An accelerometer reads the position of a moving steel plate, 10 mm across and 2.6 mm thick, through the conductive fluid on either side of it. Two of these parts face the plate, one from above and one from below, each with a gap of 0.6 mm, and also stop it in a knock. They are mounted in two acetal plates, 4 mm thick, whose inner faces stand 11.8 mm apart with the moving plate midway; each has a reamed 4 mm hole on the common axis. Steel pillars 4.5 mm thick stand 11 mm to each side of that axis. A fine lead is soldered to each part, and 200 are used a year.

The gap is what matters, so the height must come from one shoulder. Half the free space is (11.8 − 2.6)/2 = 4.6 mm; less the 0.6 mm gap, that leaves a head 4 mm high. The lathe turns the spigot, parts the head off, and faces it to height from the shoulder.

The head is 10 mm across, like the moving plate, so the full face is used and 3.75 mm stay free to the pillars. 316 conducts and resists the salted fluid.

The spigot is 4.06 mm thick, which presses it into the reamed hole with no glue under the shoulder. A 0.3 mm chamfer leads it in, and at 3.5 mm long it ends inside the 4 mm plate.

The model, in build123d:

```python
"""Electrode."""

from build123d import *

TIGHT, SPIGOT_LEAD = 0.06, 0.3  # of a spigot that is pressed into a reamed hole in acetal
MASS_D = 10
ELECTRODE_H = 4
ELECTRODE_SEAT = 4
SPIGOT_L = 3.5


def cyl(d, z0, z1, mode=Mode.ADD):
    """A cylinder about z, between two heights."""
    with Locations((0, 0, (z0 + z1) / 2)):
        Cylinder(d / 2, abs(z1 - z0), mode=mode)


def rims(builder, *wanted):
    """The round edges about z with these (diameter, height)."""
    rounds = builder.edges().filter_by(GeomType.CIRCLE)
    return [e for e in rounds for d, z in wanted if abs(e.radius - d / 2) < 1e-3 and (e.arc_center - Vector(0, 0, z)).length < 1e-3]


def spigot(builder, seat, root, tip):
    """It is pressed into a seat of that diameter."""
    cyl(seat + TIGHT, root, tip)
    chamfer(rims(builder, (seat + TIGHT, tip)), SPIGOT_LEAD)


with BuildPart() as p:
    cyl(MASS_D, 0, ELECTRODE_H)
    spigot(p, ELECTRODE_SEAT, 0, -SPIGOT_L)

result = p.part
```
